A NEMA 17 stepper motor, 42 mm square and 0.3 kg, with a 22 mm pilot and M3 threads on a 31 mm square, must hang under the deck of a bench pump with its shaft level and 29.9 mm below the deck's underside. Through the deck, two M4 threads can be reached from below, 12 mm in front of the motor's face, one 19.1 mm from the shaft towards the lead screw and one 12.9 mm to the other side; from this position the motor must slide 9 mm towards the lead screw to take the belt, and 3 mm away to tighten it. The belt leans 30 degrees from upright and pulls the shaft with 30 N, 22.7 mm in front of the face, its near edge being at 19.7 mm; the space is dry and enclosed, and 400 brackets are needed a year.

Because the belt leans, a sideways slide along the deck tightens it, so a plain angle with two slots does the job. It is laser cut from 2 mm steel, bent once and zinc plated, with no special tool for 400 a year.

The slots are 4.5 mm wide and let an M4 screw travel 12 mm: 9 mm of slack and 3 mm of take-up. The top flange points away from the motor, so a driver reaches both screws from below. It is 18 mm long and stops 1.7 mm short of the belt.

The upright leg is 52 mm high, enough to back the whole motor face, which ends 50.9 mm down. A 22.4 mm hole centres the pilot, and 3.4 mm holes pass the motor screws.

The upward part of the belt's pull, 26 N, acts 21.7 mm from the middle of the sheet. Even on the 25 × 2 mm that the slots leave of the flange, its 564 N mm would give only 34 N/mm², which mild steel carries easily.

CAD program (FreeCAD, mm):

```python
"""Motor bracket."""

import FreeCAD as App
import Part
from FreeCAD import Vector
from math import cos, pi, radians, sin, sqrt

SHEET = 1.2
CLEAR = {3: 3.4, 4: 4.5, 6: 6.6, 8: 9}
AXIS_Z = 24.5
BLOCK_X = 82
BRACKET_SCREWS = [(-8, 13), (-8, 45)]
BELT_PITCH = 2
BELT_L = 180
TEETH = 35
MOTOR_TEETH = 16
PULLEY_D, MOTOR_PULLEY_D = (n * BELT_PITCH / pi - 0.51 for n in (TEETH, MOTOR_TEETH))
FREE_BELT = BELT_L - (TEETH + MOTOR_TEETH) * BELT_PITCH / 2
CENTRES = (FREE_BELT + sqrt(FREE_BELT**2 - 2 * (PULLEY_D - MOTOR_PULLEY_D) ** 2)) / 4
BELT_LEAN, SLACK, TAKE_UP = 30, 9, 3  # the belt leans, so the bracket tensions it by sliding along the deck
MOTOR_Y, MOTOR_Z = CENTRES * sin(radians(BELT_LEAN)), AXIS_Z - CENTRES * cos(radians(BELT_LEAN))
MOTOR_X = 62
MOTOR_SCREWS = [(a, b) for a in (-15.5, 15.5) for b in (-15.5, 15.5)]  # NEMA 17
BRACKET_T = 2
BRACKET_W = 58
BRACKET_L = 18
BRACKET_H = 52
PILOT_CUT = 22.4
BRACKET_SLOTS = [(BLOCK_X + x - MOTOR_X, y - MOTOR_Y + (SLACK - TAKE_UP) / 2) for x, y in BRACKET_SCREWS]


def slot(x, y, length, width, depth):
    """A slot along Y, centred on x, y, from z = 0 down; length is between the end centres."""
    r, h = width / 2, length / 2
    a, b = Vector(x + r, y - h, 0), Vector(x + r, y + h, 0)
    c, d = Vector(x - r, y + h, 0), Vector(x - r, y - h, 0)
    outline = Part.Wire([
        Part.LineSegment(a, b).toShape(),
        Part.Arc(b, Vector(x, y + h + r, 0), c).toShape(),
        Part.LineSegment(c, d).toShape(),
        Part.Arc(d, Vector(x, y - h - r, 0), a).toShape(),
    ])
    return Part.Face(outline).extrude(Vector(0, 0, -depth))


t = BRACKET_T


def point(x, z):
    return Vector(x, -BRACKET_W / 2, z)


# both bend radii share the centre (2 * t, -2 * t)
outer = 2 * t - 2 * t * cos(radians(45))
inner = 2 * t - t * cos(radians(45))
section = Part.Wire([
    Part.LineSegment(point(0, -2 * t), point(0, -BRACKET_H)).toShape(),
    Part.LineSegment(point(0, -BRACKET_H), point(t, -BRACKET_H)).toShape(),
    Part.LineSegment(point(t, -BRACKET_H), point(t, -2 * t)).toShape(),
    Part.Arc(point(t, -2 * t), point(inner, -inner), point(2 * t, -t)).toShape(),
    Part.LineSegment(point(2 * t, -t), point(BRACKET_L, -t)).toShape(),
    Part.LineSegment(point(BRACKET_L, -t), point(BRACKET_L, 0)).toShape(),
    Part.LineSegment(point(BRACKET_L, 0), point(2 * t, 0)).toShape(),
    Part.Arc(point(2 * t, 0), point(outer, -outer), point(0, -2 * t)).toShape(),
])
bracket = Part.Face(section).extrude(Vector(0, BRACKET_W, 0))

# NEMA 17 face
face_z = MOTOR_Z + SHEET
cuts = [Part.makeCylinder(PILOT_CUT / 2, t, Vector(0, 0, face_z), Vector(1, 0, 0))]
for y, z in MOTOR_SCREWS:
    cuts.append(Part.makeCylinder(CLEAR[3] / 2, t, Vector(0, y, face_z + z), Vector(1, 0, 0)))

for x, y in BRACKET_SLOTS:
    cuts.append(slot(x, y, SLACK + TAKE_UP, CLEAR[4], t))

result = bracket.cut(cuts)
Part.show(result)
```
